- Holds two bearings endwise at the root of a robot's wrist, and centres the ring gear that turns the wrist.
- Datum: the common rear face of the two bearings; forward is into the wrist.
- Inner bearing: its outer ring is 126 mm in diameter. Outer bearing: its inner ring has a 150 mm bore. Both must be clamped without play; their widths vary by 0.02 mm.
- Between them, the aluminium wrist body ends in a flat face 2 mm forward of the datum. It has eight M4 threads on a 138 mm circle.
- Ring gear: 126.02 mm bore. Its front face may lie up to 5 mm behind the datum, and its screws reach those threads.
- Torque through the joint: 120 Nm peak, reversing.
- A sleeve of 115 mm turns inside; the fixed bore outside is 161 mm.
- Grease. 300 pieces yearly.

One turned ring does three jobs, so that the gear and both bearings share a centre.

Its front land, 126.04 to 149.96 mm, fits round one bearing ring and inside the other. The land stops 0.05 mm short of the wrist body. The flat shoulders beside it therefore meet the bearings first and nip them, even at their narrowest.

At the back, a 125.98 mm pilot, 3 mm long, centres the ring gear. The plate between is 3 mm thick. The bore of 121 mm and the outside of 155 mm each leave 3 mm, to the sleeve and to the fixed bore.

Eight 4.5 mm holes let the gear's M4 screws clamp everything together. Each carries 120/0.069/8 = 217 N. In grease, at a friction of 0.1, that needs about 2.2 kN of clamping from each; an M4 of class 12.9 gives over 6 kN.

C45 is enough, because nothing slides on it. Turning gives the concentric pilots; the holes are then drilled.

The part in OpenSCAD (millimetres):

```openscad
// Bearing washer. Z points forward from where axes 4 and 5 meet; the datum, the bearings' rear face, lies at z = MOUNT_X = -92.

$fn = 360;

WRIST_X = 1307;  // where axes 4 and 5 meet
CLEAR = 4.5;  // clearance hole of an M4 screw
LEAD = 0.5;  // lead-in chamfer of seats and spigots
eps = 0.5;

NOSE = 1215;
MOUNT_X = NOSE - WRIST_X;
NIP = 0.05;  // each retainer bears on its bearing's ring, and stops so far short of the face that it is screwed to; flange sealant fills that gap
RING_4_R = 69;
RING_4_COUNT = 8;

WASHER_T = 3;
WASHER_PILOT = 2;
RING_4_PILOT = 63;
WASHER_BACK = MOUNT_X - WASHER_T;
WEDGE_END = MOUNT_X + WASHER_PILOT;

// (radius, z)
WASHER_PROFILE = [
    [60.5, WASHER_BACK - 3],
    [RING_4_PILOT - 0.01 - LEAD, WASHER_BACK - 3],
    [RING_4_PILOT - 0.01, WASHER_BACK - 3 + LEAD],
    [RING_4_PILOT - 0.01, WASHER_BACK],
    [77.5, WASHER_BACK],
    [77.5, MOUNT_X],
    [74.98, MOUNT_X],
    [74.98, WEDGE_END - NIP - LEAD],
    [74.98 - LEAD, WEDGE_END - NIP],
    [63.02, WEDGE_END - NIP],
    [63.02, MOUNT_X],
    [60.5, MOUNT_X]
];

module washer_holes() {
    for (k = [0 : RING_4_COUNT - 1])
        rotate([0, 0, 360 * k / RING_4_COUNT])
            translate([RING_4_R, 0, WASHER_BACK - eps])
                cylinder(d = CLEAR, h = WASHER_T + WASHER_PILOT + 2 * eps, $fn = 96);
}

difference() {
    rotate_extrude()
        polygon(WASHER_PROFILE);
    washer_holes();
}
```
